One end of a stage's enclosed lower module is open and needs closing against dust. The body there is 135 mm wide and 62 high above the bed, with a 3 mm cover plate on top that reaches 65. Its base offers two M4 threads, 12.5 deep, 61.5 mm either side of the centreline and 6 above the bed. The part guards no moving load, but people will grab it when they lift the stage, so allow for 100 N outward at its top edge. 300 a year.

Both threads are near the foot, so the plate has to stay flat on its own up to the top. I mill it from 6061-T6, 10 mm thick, 135 wide and 70 high, which also hides the end of the cover plate. Pulled at the top with 100 N, it bends at 100 × 64 / (135 × 10² / 6) = 2.8 MPa. It also levers about its lower edge, which puts 100 × 70 / 6 / 2 = 580 N on each screw, little for an M4.

The screws are countersunk so that nothing stands out of the end face. An M4x16 leaves 6 mm in the base's thread. The top corners are cut by 4 mm and the feet by 2, and the outer edges have a 0.5 mm chamfer for the hands. The inner top edge has the same 0.5 mm chamfer, along the top and both cut corners. It stands 5 mm above the cover plate, just where fingers hook in to pull, and chamfers on the outer face alone would leave it sharp. It is anodised black.

The part in build123d (millimetres):

```python
"""X far cap."""

import math
from types import SimpleNamespace
from build123d import *

CLEARANCE = {3: 3.4, 4: 4.5, 5: 5.5, 6: 6.6}
COUNTERBORE = {3: 6.5, 4: 7.5, 5: 9, 6: 11}
COUNTERSINK = {3: 6.72, 4: 8.96}
EDGE = 0.5
COIL_HEIGHT = 28.4
AIR_GAP = 0.6
TRACK_HEIGHT = 9.7
MOTOR_STACK = COIL_HEIGHT + AIR_GAP + TRACK_HEIGHT
SADDLE_PLATE = 8.3
HEAD_WIDTH = 16
HEAD_GAP = 0.8  # screw play, tape and seats leave 0.35 to 1.25; the head reads from 0.1 to 1.5
SCALE_THICK = 1.5
SCALE_DROP = 9
SCALE_LEDGE = 1
BOARD_LENGTH = 18
BOARD_THICK = 1.6
SPACER = 25
MOTOR_CABLE = 5
SADDLE_CLAMP = (9, 39, 6.5)
COVER_TOP = 3
STRIP_THICK, STRIP_RADIUS = 0.1, 20
PIN_D = 3
ROLLER_RIDE = 0.5
RIDE = 1
X = SimpleNamespace(
    name="X", length=1040, half=67.5, base_half=66.5, height=62, seam=38, slot_z=29, slot_depth=4.6, groove=(5.5, 10), shoulder=4,
    strip=74, strip_ends=(-520, 465), stroke=760, mid=-17.5, at=-112,
    lid=(72, 57), top=79, bar=(48, 38), lid_screw=(56, 47), cap_screws=[(61.5, 6)], cap_half=67.5, cap_corner=4,
    floor=7, wall=58.5, wall_top=48, mouth=31, roof=4,
    coil=(151, 55), coil_at=9, coil_rows=(-10, 10), track=192, tracks=5,
    rail=(12, 8), rail_v=42.5, rail_seat=19, rail_length=970, rail_pitch=25, rail_web=3.5,  # MGN12 rail
    block=(45.4, 27, 13), block_lift=3, block_holes=(20, 20), block_thread=3.5, block_u=54,  # MGN12H block
    saddle=(75, 55.5), leg=(15, 29), post=(15.5, 17), neck=30, table_screw=(20.6, 23.5, 5), rib_screw_v=18,
    web=26, window=15, cable_holes=(12.2, 4.4), cable_z=67, roller=(10, 25), rollers=(2, 3), lift_u=31.5, press_u=63.5,
    end_screw=6, block_screw_v=48.5, buffer=20, buffer_v=38, foot_screw=5, scale=830, park=300, flag_u=-20,
)
Y = SimpleNamespace(
    name="Y", length=388, half=52, base_half=52, height=60, seam=31, slot_z=26.5, slot_depth=4.1, groove=(7, 17), shoulder=1,
    strip=54, strip_ends=(-194, 194), stroke=250, mid=0, at=6,
    lid=(56, 40), top=73, bar=(35, 28), lid_screw=(40.5, 32), cap_screws=[(47, 16.5), (33, 5.5)], cap_half=52.5, cap_corner=3,
    floor=6, wall=46, wall_top=41, mouth=21, roof=2.5,
    coil=(87, 45), coil_at=8.5, coil_rows=(0,), track=128, tracks=3,
    rail=(9, 6.5), rail_v=33.5, rail_seat=20.5, rail_length=365, rail_pitch=20, rail_web=3,  # MGN9 rail
    block=(39.9, 20, 10), block_lift=2, block_holes=(16, 15), block_thread=3, block_u=32,  # MGN9H block
    saddle=(48, 43.7), leg=(12, 23.3), post=(9, 10.5), neck=20, table_screw=(13.3, 15, 4), rib_screw_v=9,
    web=18, window=8.5, cable_holes=(5.8, -5.8), cable_z=64.1, roller=(8, 27.5), rollers=(1, 2), lift_u=22.5, press_u=48.5,
    end_screw=4, block_screw_v=39.5, buffer=10, buffer_v=32.5, foot_screw=4, scale=290, park=120,
    flag_u=0,
)
for m in (X, Y):
    m.coil_seat = m.floor + MOTOR_STACK
    m.saddle_top = m.coil_seat + SADDLE_PLATE
    m.block_top = m.rail_seat + m.block[2]
    m.track_width = m.coil[1] - 4
    m.datum = m.rail_v - m.rail[0] / 2
    m.coil_end = m.coil_at - m.coil[0] / 2
    m.board_u = m.coil_end - 1 - BOARD_LENGTH / 2
    m.board_z = m.coil_seat - SPACER - BOARD_THICK
    m.clamp_u = m.coil_end + SADDLE_CLAMP[0] / 2 - 0.5
    m.fence = m.rail_v + m.block[1] / 2
    m.foot_v = m.rail_v + (m.rail[0] + COUNTERBORE[m.foot_screw]) / 2
    m.foot_seat = m.rail_seat - m.foot_screw - 1.5
    m.scale_z = m.coil_seat - SCALE_DROP
    m.head_v = -(m.wall + SCALE_LEDGE - SCALE_THICK - HEAD_GAP - HEAD_WIDTH / 2)
    m.under = m.height + RIDE
    m.web_top = m.height + m.roller[0] - 0.5
    m.lid_top = m.top - 1
    m.ear = (m.press_u + 4, m.lid[1] - 5)
    m.ceiling = m.lid_top - m.roof
    m.lift_z = m.height + m.roller[0] / 2
    m.press_z = m.lift_z + STRIP_THICK + ROLLER_RIDE
    m.ear_top = m.press_z + PIN_D / 2
    m.ramp_u = m.press_u + math.sqrt(ROLLER_RIDE * (2 * STRIP_RADIUS - m.roller[0] - ROLLER_RIDE))
    m.lug = (m.lift_u + 3.5, m.rollers[0] * m.roller[1] / 2 + 0.3)
    m.lug_top = m.lift_z + 3
    m.duct_top = m.cable_z + MOTOR_CABLE / 2 + 0.1
    m.table_seat = m.web_top - m.table_screw[2] - 0.2
    m.post_thread = m.table_screw[2] + 5.5
    m.block_shoulder = m.height - COVER_TOP - 3.5
X_NEAR_CAP = (5, 63)
X_FAR_CAP = (10, 70)
CAP_FOOT_CORNER = 2
ADAPTER = (275, 104, 12)
UPPER_X = -6
SHEET, Y_BRACKET_SHEET = 1.2, 2
SHELF_Z = 78.5
Y_BRACKET_SCREW_Z = 9
Y_BRACKET_DROP = 8
LINK_PITCH = 20
LINK_HEIGHT = 20
LINK_TURN = 46
CROSS = X_NEAR_CAP[0] + X.length / 2 + X.at
X.place = Location((0, X_NEAR_CAP[0] + X.length / 2, 0), (0, 0, 90))
Y.place = Location((UPPER_X, CROSS, X.top + ADAPTER[2]))
X.carriage, Y.carriage = X.place * Pos(X.at, 0, 0), Y.place * Pos(Y.at, 0, 0)
X.on, X.moves, Y.on, Y.moves = "bed", "X carriage", "X carriage", "Y carriage"
X_CHAIN_PIN, Y_CHAIN_PIN = (-108, 961), (-41, 496)
Y_BRACKET_FLOOR = X.top + ADAPTER[2] + Y.height + Y_BRACKET_SCREW_Z - Y_BRACKET_DROP + Y_BRACKET_SHEET
X.chain = SimpleNamespace(links=51, still=24, reach=508, rise=40, camber=-4, power=-1, way=-1, end_up=-1,
                          place=Location((*X_CHAIN_PIN, SHEET + LINK_HEIGHT / 2), (0, 0, -90)))
Y.chain = SimpleNamespace(links=16, still=3, reach=64, rise=Y_BRACKET_FLOOR - SHELF_Z - SHEET, camber=20, power=10, way=1, end_up=1,
                          place=Location((*Y_CHAIN_PIN, SHELF_Z + SHEET + LINK_HEIGHT / 2)))
RIGHT = (0, 90, 0)


def cap_holes(m):
    return [(side * v, z) for v, z in m.cap_screws for side in (-1, 1)]


def both_sides(half):
    return half + [(-a, *rest) for a, *rest in reversed(half)]


def cap_outline(m, height):
    return both_sides([(m.cap_half - CAP_FOOT_CORNER, 0), (m.cap_half, CAP_FOOT_CORNER), (m.cap_half, height - m.cap_corner), (m.cap_half - m.cap_corner, height)])


def sketch(plane, *outlines):
    """Faces from outlines, with their corner radii."""
    with BuildSketch(plane) as faces:
        for corners in outlines:
            if sum(a[0] * b[1] - b[0] * a[1] for a, b in zip(corners, corners[1:] + corners[:1])) < 0:
                corners = corners[::-1]
            Polygon(*[c[:2] for c in corners], align=None)
            for radius in {c[2] for c in corners if c[2:] and c[2]}:
                spots = [c[:2] for c in corners if c[2:] and c[2] == radius]
                fillet([v for v in faces.vertices() if any(math.dist((v.X, v.Y), s) < 1e-4 for s in spots)], radius)
    return faces.sketch


def countersunk(places, size):
    with Locations(*places):
        CounterSinkHole(CLEARANCE[size] / 2, COUNTERSINK[size] / 2, counter_sink_angle=90)


def cap(m, thick, height):
    with BuildPart() as piece:
        extrude(sketch(Plane.YZ, cap_outline(m, height)), thick)
        chamfer(piece.faces().sort_by(Axis.X)[-1].edges(), EDGE)
        chamfer(piece.faces().sort_by(Axis.X)[0].edges().sort_by(Axis.Z)[-3:], EDGE)  # inner top edge and cut corners, where fingers hook in
        countersunk([Location((thick, v, z), RIGHT) for v, z in cap_holes(m)], 4)
    return piece.part


def chain_headings(chain, travel=0):
    """Each link's angle with the carriage so far from its drawn place: a flat run, the bend, and an arched upper run."""
    def headings(start, top):
        arch = lambda k: top + chain.camber * (max(k - start, 3) / (chain.links - 1 - start)) ** chain.power
        return [max(0, min((k - start) * LINK_TURN, arch(k))) for k in range(chain.links)]

    def miss(start, top):
        u, z = chain_pins(headings(start, top))[-1]
        return complex(u - chain.reach - chain.way * travel, z - chain.rise)

    start, top, step = (chain.links - 5 + (chain.reach + chain.way * travel) / LINK_PITCH) / 2, 175 - chain.camber / 2, 0.001
    for _ in range(20):
        off = miss(start, top)
        a, b = (miss(start + step, top) - off) / step, (miss(start, top + step) - off) / step
        start, top = start - (off / b).imag / (a / b).imag, top - (off / a).imag / (b / a).imag
    return headings(start, top)


def chain_pins(headings):
    pins = [(0, 0)]
    for angle in map(math.radians, headings):
        pins.append((pins[-1][0] + LINK_PITCH * math.cos(angle), pins[-1][1] + LINK_PITCH * math.sin(angle)))
    return pins


for m in (X, Y):
    lie = chain_headings(m.chain)
    m.links = [m.chain.place * Location((u, 0, z), (0, -angle, 0)) for (u, z), angle in zip(chain_pins(lie), lie)]
    m.fixed_end = m.chain.place * Rot(0, 0, 180)
    m.moving_end = m.chain.place * Location((m.chain.reach, 0, m.chain.rise), (0, 180, 0) if m is X else (0, 0, 180))

result = cap(X, *X_FAR_CAP)
```
